Background: a light aeroplane's control link ends in a fork that pins to a lever on the control surface and screws onto a wire rod, so that the surface can be trimmed. There are six to an aeroplane and 4,000 aeroplanes a year, so 24,000 forks.

Requirements, from the pin's axis:
- The lever is a blade 2.5 mm thick with a 1.6 mm hole. Its edge reaches about 2.5 mm from the hole towards the rod.
- The pin is stainless, 1.5 mm across and 6 mm long, knurled at one end so that it can be pressed in and stay.
- The rod is 1.6 mm wire with an M1.6 × 0.35 thread, 9 mm long. Its end lies 9.5 mm from the pin at the nominal setting.
- Push and pull up to 18 N, reversing constantly.
- The setting must not drift with vibration.
- Low weight, no corrosion.

Unfilled PA6 is tough enough to take a knurled pin without cracking, and its thread grips the wire, so vibration does not turn it. The fork is injection moulded; its two holes are then drilled and the thread tapped.

It is 6 mm wide, the length of the pin, and 4 mm thick. The slot is 2.9 mm wide, which leaves 0.2 mm beside each face of the blade and two arms of 1.55 mm. At 18 N the pin presses on them with 18 / (2 × 1.55 × 1.5) = 3.9 MPa, which is low for nylon. The pin's hole is 1.48 mm, a light press even before the knurl bites.

The slot runs 8 mm back from the pin, well past the lever's edge, so that the rod can be screwed further in for trim. Behind it, 8.5 mm of solid body carries the thread, of which the rod fills 7 mm at the nominal setting. The whole fork is 19 mm long.

The model, in CadQuery:

```python
"""Clevis. A fork about its pin, screwed onto the pushrod to set the trim"""

import cadquery as cq

WIRE_D = 1.6
CLEVIS_LENGTH = 19
CLEVIS_WIDTH = 6
CLEVIS_THICK = 4
CLEVIS_NOSE = 2.5
CLEVIS_THROAT = 8
PIN_SEAT = 1.48
HORN_THICK = 2.5
drilled = True

throat = (
    cq.Workplane("XY")
    .box(HORN_THICK + 0.4, 2 * CLEVIS_THROAT, CLEVIS_THICK)
    .edges("|Z")
    .fillet(0.6)
)
clevis = (
    cq.Workplane("XY", origin=(0, CLEVIS_NOSE - CLEVIS_LENGTH / 2, 0))
    .box(CLEVIS_WIDTH, CLEVIS_LENGTH, CLEVIS_THICK)
    .edges("|Z")
    .fillet(0.6)
    .cut(throat)
)
if drilled:
    pin = cq.Workplane("YZ").circle(PIN_SEAT / 2).extrude(CLEVIS_WIDTH, both=True)
    wire = (
        cq.Workplane("XZ", origin=(0, CLEVIS_NOSE - CLEVIS_LENGTH, 0))
        .circle(WIRE_D / 2)
        .extrude(-(CLEVIS_LENGTH - CLEVIS_THROAT))
    )
    clevis = clevis.cut(pin).cut(wire)

result = clevis
```
